Rear half of the contact tower on a robotic mower's charging station. It closes the tower and carries the cable connections.

Datum: seam plane with the front half, tower centre line (plus is to the right, seen from behind), heights above the floor.
- Front half: 146 mm wide at the foot, 114 mm at the top; screw bosses for 4.2 mm screws at ±57 mm, 46 high, and ±41 mm, 146 high.
- Base plate: socket floor at 27 mm, reaching 14 mm behind the seam; catch edges at ±52 mm, 15 high; screws from below at ±39 mm, 6 mm behind the seam. Its deck is 30 mm high, 30.8 mm round the socket. A 9 mm hole on the seam at +28 mm passes a cable.
- Cap: rests at 194 mm and covers the back down to 128 mm. Its screws pass on the seam at ±28 mm; they go in at the tower's foot and are driven upward.
- Three snap-in 6.3 mm spade terminals, bodies 3 x 8 mm, at -44, -26 and -8 mm, 96 high.
- Power socket, 18 x 11 mm body, at +42 mm, 66 high. It stands 14 mm out and needs room for a plug.
- Connectors are pushed on by hand, about 50 N each.
- Outdoors in sun and rain; 60,000 a year.

Sun and rain on a visible part point to ASA, and the terminal seats, shrouds and hood come in one shot if I mould it. The half is a shallow tray, 13 mm deep with 3 mm walls, parted at the seam.

Rain must not run onto the terminals, so a hood surrounds them and reaches about 39 mm out from the back face. Its brim slants, so the top overhangs the bottom. At the power socket's height that leaves some 18 mm behind it for the plug. Each spade stands in its own shroud, 10 mm deep, which keeps neighbouring connectors apart at their 18 mm pitch.

The four screws to the front half sit in 9.6 mm wells that end 3 mm from the seam, so their heads lie below the surface. Two hooks hold this half in the plate until the screws from below are in. Those screws bite in blocks on the inside of the wall. Their two pilot holes run across the mould's pull, so a slide at the foot has to draw the core pins. Half-round cuts in the seam pass the cap's screws and the cable at the foot.

The model, in build123d:

```python
"""Tower back.

x runs from the tower's centre line to the right, seen from behind; y is the height above the floor; z points to the rear, with the seam at z = 399.
"""

import math
from functools import cache
from build123d import *

WALL = 3
DRAFT = 1
LEAST_DRAFT = 0.6
COVE, ROOT, SEAT = WALL / 2, WALL / 4, 0.4   # radii in the inside corners of walls, at the roots of ribs and bosses, and close to what sits there
PILOT, CLEAR, BOSS = 3.4, 4.6, 9         # for 4.2 thread-forming screws
SIDES = (-1, 1)
PLATFORM_Z = 30
TOWER_SEAM = 399
TOWER_BACK = 412
HOOD_X = 450
TOWER_LOW, TOWER_TOP, TOWER_Y, HOOD_TOP = 27, 194, (73, 57), 128
TOWER_SCREWS = [(s * y, z) for y, z in [(57, 46), (41, 146)] for s in SIDES]
TOWER_FEET, FOOT_Y = {-1: 379, 1: 405}, 39   # screws from under the plate into the front and the back half
TERMINALS, POWER_AT = [(-44, 96), (-26, 96), (-8, 96)], (42, 66)
CAP_SCREW_Y = 28


def tan(degrees):
    return math.tan(math.radians(degrees))


def pin(d, z0, z1, at=(0, 0)):
    return Solid.make_cylinder(d / 2, abs(z1 - z0), Plane((*at, min(z0, z1))))


def cone(d, z0, z1, at=(0, 0), draft=DRAFT):
    """A round boss, d across at z0, that narrows toward z1."""
    way = Plane((*at, z0), z_dir=(0, 0, 1 if z1 > z0 else -1))
    return Solid.make_cone(d / 2, d / 2 - abs(z1 - z0) * tan(draft), abs(z1 - z0), way)


def brick(xs, ys, zs):
    return Solid.make_box(*(abs(b - a) for a, b in (xs, ys, zs)), Plane(tuple(min(v) for v in (xs, ys, zs))))


def outline(points, r=0):
    """A flat face with these corners, rounded by r."""
    face = Face(Wire.make_polygon([(x, y, 0) for x, y in points]))
    face = face if face.normal_at().Z > 0 else Face(Wire.make_polygon([(x, y, 0) for x, y in points[::-1]]))
    return face.fillet_2d(r, face.vertices()) if r else face


def oblong(xs, ys, r=0):
    return outline([(xs[0], ys[0]), (xs[1], ys[0]), (xs[1], ys[1]), (xs[0], ys[1])], r)


def grown(face, by):
    return Face(face.outer_wire().offset_2d(by)) if by else face


def prism(face, z0, z1, draft=0):
    """The face at z0, drawn to z1; with draft it narrows on the way."""
    face = face if face.normal_at().Z > 0 else -face
    rise = Vector(0, 0, abs(z1 - z0))
    solid = Solid.extrude_taper(face, rise, draft) if draft else Solid.extrude(face, rise)
    return (solid if (z1 > z0) == (solid.center().Z > 0) else solid.mirror(Plane.XY)).translate((0, 0, z0))


def rounded(solid, end, r):
    """The solid with the rim of its lower (0) or upper (-1) end rounded."""
    return solid.fillet(r, solid.faces().sort_by(Axis.Z)[end].edges())


def tower_outline(inset=0.0, lift=0.0):
    """The tower seen from behind, inset at its sides and top, and lifted at its foot."""
    low, high = TOWER_Y[0] - inset, TOWER_Y[1] - inset
    face = outline([(-low, TOWER_LOW + lift), (low, TOWER_LOW + lift), (high, TOWER_TOP - inset), (-high, TOWER_TOP - inset)])
    face = face.fillet_2d(16 - inset, face.vertices().sort_by(Axis.Y)[-2:])
    return face.fillet_2d(4.5 - 0.6 * lift, face.vertices().sort_by(Axis.Y)[:2])


TOWER_HOOK_Y, TOWER_CATCH, TOWER_HOOK_L = 52, 15, {-1: 18, 1: 7}   # the hooks' lengths on the front and the back half


def tower_half(to, edge, wall=0.0):
    """One half of the tower from the seam to z = to, or the room in it."""
    way = math.copysign(1, to - TOWER_SEAM)
    start, r = TOWER_SEAM - way * 0.5 * bool(wall), edge - wall
    taper = abs(to - way * edge - start) * tan(0.7)
    level = lambda x, inset, low: tower_outline(wall + inset, wall + low).outer_wire().translate((0, 0, x))
    nose = [level(to - way * (edge - r * math.sin(a) / math.sin(math.radians(80))), taper + r * (1 - math.cos(a)), taper + 0.3 * r * (1 - math.cos(a))) for a in (math.radians(d) for d in (0, 20, 40, 60, 80))]
    return Solid.make_loft([level(start, 0, 0), nose[0]], True).fuse(Solid.make_loft(nose))


def tower_details(way, more=0.0):
    """Hooks that hold a half in the plate until it is screwed down."""
    y = TOWER_HOOK_Y
    barbed = outline([(y - 2, TOWER_LOW + 1.5), (y - 2, TOWER_CATCH - 4), (y - 0.8, TOWER_CATCH - 4), (y + 0.95, TOWER_CATCH - 0.8), (y + 0.95, TOWER_CATCH), (y, TOWER_CATCH), (y, TOWER_LOW + 1.5)])
    hooks = [prism(barbed, TOWER_SEAM, TOWER_SEAM + way * TOWER_HOOK_L[way], 0.55)]
    cuts = [Plane.XZ * pin(d + more, -z1, -z0, (s * CAP_SCREW_Y, TOWER_SEAM)) for s in SIDES for d, z0, z1 in ((CLEAR, TOWER_TOP - 8, TOWER_TOP + 1), (11, TOWER_LOW - 1, TOWER_LOW + 6))]
    return hooks + [hooks[0].mirror(Plane.YZ)], cuts


def tower_feet(way, wall, more=0.0):
    """Blocks on the inside of a half's wall for the screws from under the plate, and their holes.."""
    x = TOWER_FEET[way]
    blocks = [prism(oblong((s * FOOT_Y - BOSS / 2, s * FOOT_Y + BOSS / 2), (TOWER_LOW + 1.5, TOWER_LOW + 17), 1), wall + way, x - way * BOSS / 2, DRAFT) for s in SIDES]
    return blocks, [Plane.XZ * cone(PILOT + 0.1 + more, 1 - TOWER_LOW, -TOWER_LOW - 14.5 - more, (s * FOOT_Y, x), LEAST_DRAFT) for s in SIDES]


def hood_outline(out=0.0):
    low, side = PLATFORM_Z + 2, HOOD_TOP - 8
    corners = [(-63.2, side), (-71.4, low), (71.4, low), (63.2, side)]
    face = Face(Wire([*Wire.make_polygon(corners, close=False).edges(), Edge.make_three_point_arc(corners[3], (0, HOOD_TOP), corners[0])]))
    return grown(face.fillet_2d(7, face.vertices()), out)


def hood_brim(back=0.0):
    """All that lies behind the hood's slanted brim."""
    return Plane.YZ * prism(outline([(20, HOOD_X - 10 - back), (140, HOOD_X + 2 - back), (140, 470), (20, 470)]), -90, 90)


@cache
def make_tower_back():
    inner = TOWER_BACK - WALL
    (hooks, cuts), (feet, holes) = tower_details(1), tower_feet(1, inner)
    with BuildPart() as tower:
        add(tower_half(TOWER_BACK, 5))
        add(prism(hood_outline(), TOWER_SEAM + 6, HOOD_X + 2, 0.7))
        fillet(tower.edges(Select.NEW), ROOT)
        add([tower_half(TOWER_BACK, 5, WALL), rounded(prism(hood_outline(-3.5), HOOD_X + 3, TOWER_BACK, 0.55), 0, COVE), hood_brim()], mode=Mode.SUBTRACT)
        # screw wells, shrouds of the three wire terminals, the power socket's seat
        add([cone(14, inner + 1, TOWER_SEAM, at) for at in TOWER_SCREWS] + [prism(oblong((y - 5.5, y + 5.5), (z - 7.5, z + 7.5), 1), TOWER_BACK - 1, TOWER_BACK + 10, 1) for y, z in TERMINALS])
        fillet(tower.edges(Select.NEW), ROOT)
        add(hooks + feet)
        add([rounded(cone(9.6, TOWER_BACK + 1, TOWER_SEAM + WALL, at), 0, SEAT) for at in TOWER_SCREWS] + [pin(CLEAR, TOWER_SEAM - 1, TOWER_BACK, at) for at in TOWER_SCREWS] + cuts + holes, mode=Mode.SUBTRACT)
        add([rounded(prism(oblong((y - 3.7, y + 3.7), (z - 5.7, z + 5.7), 0.8), TOWER_BACK + 11, TOWER_BACK, 1), 0, SEAT) for y, z in TERMINALS] + [brick((y - 1.6, y + 1.6), (z - 4.1, z + 4.1), (inner - 1, TOWER_BACK + 1)) for y, z in TERMINALS], mode=Mode.SUBTRACT)
        add(prism(power_plan(), inner - 1, TOWER_BACK + 1).translate((*POWER_AT, 0)), mode=Mode.SUBTRACT)
    return tower.part


def power_plan(out=0.0):
    return oblong((-9 - out, 9 + out), (-5.5 - out, 5.5 + out), 5 + out)


result = make_tower_back()
```
